This upright shaft swings a forklift's carrier through 180° with a tonne on it. 120 a year.

Heights are from the lower lug's underside.
- Two carrier lugs, bore 60.13 mm, at 0 to 30 and 312 to 342 mm, keyed 18 x 11. They pull in opposite directions with 22 kN each.
- Two tapered bearings, bore 60 mm, at 48 to 72 and 270 to 294 mm, preloaded by clamping the whole stack. A shim under the lower lug sets the preload.
- Gear wheel: bore 50 mm, at 380 to 443 mm, key 14 x 9 x 56, torque up to 1,200 N m. Its 36 teeth, module 4 and 20° pressure angle, are at 398 to 443 mm.
- Encoder hub: bore 38 mm, at 455 to 493 mm.
- The shaft is put in from above, through a fixed 76 mm hole at 355 to 375 mm.
- Two 5 mm sensor leads run down its middle, with rubber at both ends.

Every seat is round and on one axis, so the shaft is turned, and the keyways are milled afterward. Diameters fall from the collar toward both ends, which lets everything go on from its own end. The bearings' inner rings are pressed on, 0.02 mm tight; the rest slides.

A 72 mm collar rests on the upper lug and passes the 76 mm hole. Four M8 threads in the lower end hold a plate that pulls the stack against the collar. The shaft ends 1 mm below the lug, where the shim sits.

Bending is worst at the upper bearing. The lug's 22 kN x 45 mm is 1.0 kN m. At 1,200 N m the wheel's teeth, at 72 mm radius, push with 17.7 kN, 138.5 mm above the bearing's middle, which adds up to 2.45 kN m. Together that is 3.45 kN m, or 165 MPa in a 60 mm shaft with a 20.5 mm bore. 42CrMo4, quenched and tempered, yields at 650 MPa. The bore takes both leads and a grommet.

The wheel's key governs the material. 1,200 N m at 25 mm radius is 48 kN, which presses the keyway's 42 x 5.5 mm flank with 208 MPa. 42CrMo4 bears that with margin at each reversal. A circlip groove above the wheel keeps it down.

The part in CadQuery (millimetres):

```python
"""Pivot shaft, upright as in the truck: the lower lug's underside is at z = 920."""

import cadquery as cq

PIVOT_D = 60
LEAD_BORE = 20.5
LUG_T = 30
LUG_Z = (920, 1232)
SWING_Z = 1318
SWING_W = 45
SWING_HUB = 18
ENCODER_Z = 1375
PITCH = {3: 0.5, 4: 0.7, 5: 0.8, 6: 1, 8: 1.25, 10: 1.5, 12: 1.75, 16: 2, 20: 2.5}
KEYS = {20: (6, 6, 3.5), 32: (10, 8, 5), 40: (12, 8, 5), 50: (14, 9, 5.5), 60: (18, 11, 7)}  # DIN 6885: width, height, depth in the shaft
CIRCLIPS = {20: (1.2, 19, 1.3), 32: (1.5, 30.3, 1.6), 35: (1.5, 33, 1.6), 40: (1.75, 37.5, 1.85), 50: (2, 47, 2.15)}  # DIN 471: thickness, groove, its width
FIT, TIGHT = 0.04, 0.02  # off a shaft that slides into its bore; onto one that is pressed in (m5)


def tap(d, depth):
    """Blind tapped hole, up from the origin: the thread at its major diameter, and the tap drill three pitches further."""
    r, drill, end = d / 2, (d - PITCH[d]) / 2, depth + 3 * PITCH[d]
    return turned([(0, 0), (r, 0), (r, depth), (drill, depth), (drill, end), (0, end + 0.6 * drill)])


def turned(profile):
    """Revolves (radius, height) corners about the z axis."""
    return cq.Workplane("XZ").polyline(profile).close().revolve(360, (0, 0, 0), (0, 1, 0))


def groove(d, z):
    """Profile corners of a circlip groove that starts at z, in rising order."""
    _, floor, width = CIRCLIPS[d]
    r = (d - FIT) / 2
    return [(r, z), (floor / 2, z), (floor / 2, z + width), (r, z + width)]


def shaft_keyway(d, z0, z1):
    """On the +x side; z0 and z1 are the centres of its round ends."""
    width, _, depth = KEYS[d]
    return (
        cq.Workplane("YZ")
        .workplane(offset=d / 2 - depth)
        .center(0, (z0 + z1) / 2)
        .slot2D(z1 - z0 + width, width, 90)
        .extrude(d / 2)
    )


def key_seat(d, middle, length):
    """The shaft's diameter and the centres of both ends, for a round-ended key."""
    half = (length - KEYS[d][0]) / 2
    return d, middle - half, middle + half


COLLAR_Z = LUG_Z[1] + LUG_T
HUB_L = 38
ENCODER_SEAT = 38
PIVOT_TOP = ENCODER_Z + HUB_L
PIVOT_END, WHEEL_SEAT, SWING_TOP = LUG_Z[0] - 1, SWING_Z - SWING_HUB, SWING_Z + SWING_W
PIVOT_KEYS = [*[(PIVOT_D, z, z + LUG_T) for z in LUG_Z], key_seat(50, (WHEEL_SEAT + SWING_TOP) / 2, 56)]

r, seat, top = (PIVOT_D + TIGHT) / 2, (50 - FIT) / 2, SWING_TOP
shaft = turned([
    (LEAD_BORE / 2, PIVOT_END), (r - 0.5, PIVOT_END), (r, PIVOT_END + 0.5), (r, COLLAR_Z),
    (36, COLLAR_Z), (36, WHEEL_SEAT), (seat, WHEEL_SEAT), *groove(50, top),
    (seat, top + 7), (ENCODER_SEAT / 2 - 0.02, top + 7), (ENCODER_SEAT / 2 - 0.02, PIVOT_TOP - 1),
    (ENCODER_SEAT / 2 - 1, PIVOT_TOP), (LEAD_BORE / 2, PIVOT_TOP),
])
for key in PIVOT_KEYS:
    shaft = shaft.cut(shaft_keyway(*key))

end_screw = tap(8, 20).val()
end_screws = (
    cq.Workplane("XY", origin=(0, 0, PIVOT_END))
    .polarArray(20, 45, 360, 4)
    .eachpoint(lambda loc: end_screw.moved(loc), useLocalCoordinates=True)
)

result = shaft.cut(end_screws)
```
